We need the piece that joins a 1 kW servo motor to a grease-filled reducer, 1,200 a year. Datum: the reducer's flat back, 159 mm across.

Reducer: bore 112, free for 6 mm; four M6 threads on a 146 circle. Its 30 mm input sleeve stands 7 out of the back, and the sleeve's bore for the motor shaft ends 20.1 inside. The casting round the reducer lies 0.5 below its back.

Motor: 130 square flange, pilot 110 x 3.5, four 9 mm holes on a 145 circle, midway between the M6 threads. The shaft reaches 32 from the flange.

The motor weighs 7 kg, hangs level on two drives and upright on the third, and turns at up to 2,720 rpm with up to 11.3 N m. Grease must stay out of it. A fitter must be able to put grease in or let it out at the rim with the motor in place.

The shaft is 32 long and may go 20 into the reducer, so the plate is 12 thick. That also gives the motor's M8 screws nearly 1.4 diameters of thread.

It is round with steps on both faces, so it is turned from C45 bar, then drilled and milled. A spigot of 111.96 x 4 centres it in the reducer, and a 110 recess, 4 deep, centres the motor.

A 30 x 47 x 7 lip seal sits in a 47 mm seat and runs on the input sleeve. An O-ring of 120 x 2.5 lies in a groove 1.9 deep, squeezed by 24%, and closes the joint.

The rim is 172 across, 6.5 beyond the reducer all round, so its ports stay in reach. Two M6 ports lie opposite each other: with the shaft level, one is high and one low. Their 3 mm ways run 5 under the joint face, which leaves 1.6 to the O-ring's groove and 1.5 to the motor's recess.

The part in CadQuery (millimetres):

```python
"""Motor adapter."""

import math
import cadquery as cq

LEAD = 0.5  # lead-in chamfers
SLIP = 0.04  # play of a pilot, taken off the shaft

RV_BORE = 112
RV_PCD = 146
ADAPTER_D, ADAPTER_H, ADAPTER_SPIGOT = 172, 12, 4
MOTOR_PILOT = 110
MOTOR_PCD = 145
MAIN_SEAL = (30, 47, 7)
O_GROOVE = (119.6, 126.2, 1.9)
GREASE_Z = -5
GREASE_R = 46
GREASE_ANGLES = (78, 258)

rim, spigot = ADAPTER_D / 2, (RV_BORE - SLIP) / 2
pilot, seal, bore = MOTOR_PILOT / 2, MAIN_SEAL[1] / 2, 36 / 2

ADAPTER_SECTION = [
    (rim - LEAD, -ADAPTER_H), (rim, -ADAPTER_H + LEAD),
    (rim, -LEAD), (rim - LEAD, 0),
    (spigot, 0),
    (spigot, ADAPTER_SPIGOT - LEAD), (spigot - LEAD, ADAPTER_SPIGOT),
    (seal + LEAD, ADAPTER_SPIGOT), (seal, ADAPTER_SPIGOT - LEAD),
    (seal, -3.5),
    (bore + LEAD, -3.5), (bore, -3.5 - LEAD),
    (bore, -8 + LEAD), (bore + LEAD, -8),
    (pilot, -8),
    (pilot, -ADAPTER_H + LEAD), (pilot + LEAD, -ADAPTER_H),
]

plate = cq.Workplane("XZ").polyline(ADAPTER_SECTION).close().revolve(360, (0, 0), (0, 1))

# O-ring groove
plate = plate.cut(
    cq.Workplane("XY").circle(O_GROOVE[1] / 2).circle(O_GROOVE[0] / 2).extrude(-O_GROOVE[2])
)

# M6 screws to the gearbox, heads sunk from below
plate = (
    plate.faces("<Z").workplane(origin=(0, 0, -ADAPTER_H))
    .polarArray(RV_PCD / 2, 0, 360, 4)
    .cboreHole(6.6, 11, 6.5)
)

# M8 threads for the motor
plate = (
    plate.faces("<Z").workplane(origin=(0, 0, -ADAPTER_H))
    .polarArray(MOTOR_PCD / 2, 45, 360, 4)
    .hole(8)
)

# Grease ways: an M6 thread in the rim, drilled on inwards to meet a hole from the spigot's face
tip = 1.5 * math.tan(math.radians(31))  # of a 118 degree drill
grease_in = (
    cq.Workplane("XZ", origin=(0, 0, GREASE_Z))
    .polyline([
        (rim + 1, 0), (rim + 1, 3),
        (rim - 8, 3), (rim - 8, 2.5),
        (rim - 11, 2.5), (rim - 11 - math.tan(math.radians(20)), 1.5),
        (GREASE_R - 2, 1.5), (GREASE_R - 2 - tip, 0),
    ])
    .close()
    .revolve(360, (0, 0), (1, 0))
)
grease_out = (
    cq.Workplane("XZ", origin=(GREASE_R, 0, 0))
    .polyline([
        (0, ADAPTER_SPIGOT + 1), (1.5, ADAPTER_SPIGOT + 1),
        (1.5, GREASE_Z + 0.5), (0, GREASE_Z + 0.5 - tip),
    ])
    .close()
    .revolve(360, (0, 0), (0, 1))
)
for angle in GREASE_ANGLES:
    plate = plate.cut(grease_in.rotate((0, 0, 0), (0, 0, 1), angle))
    plate = plate.cut(grease_out.rotate((0, 0, 0), (0, 0, 1), angle))

result = plate
```
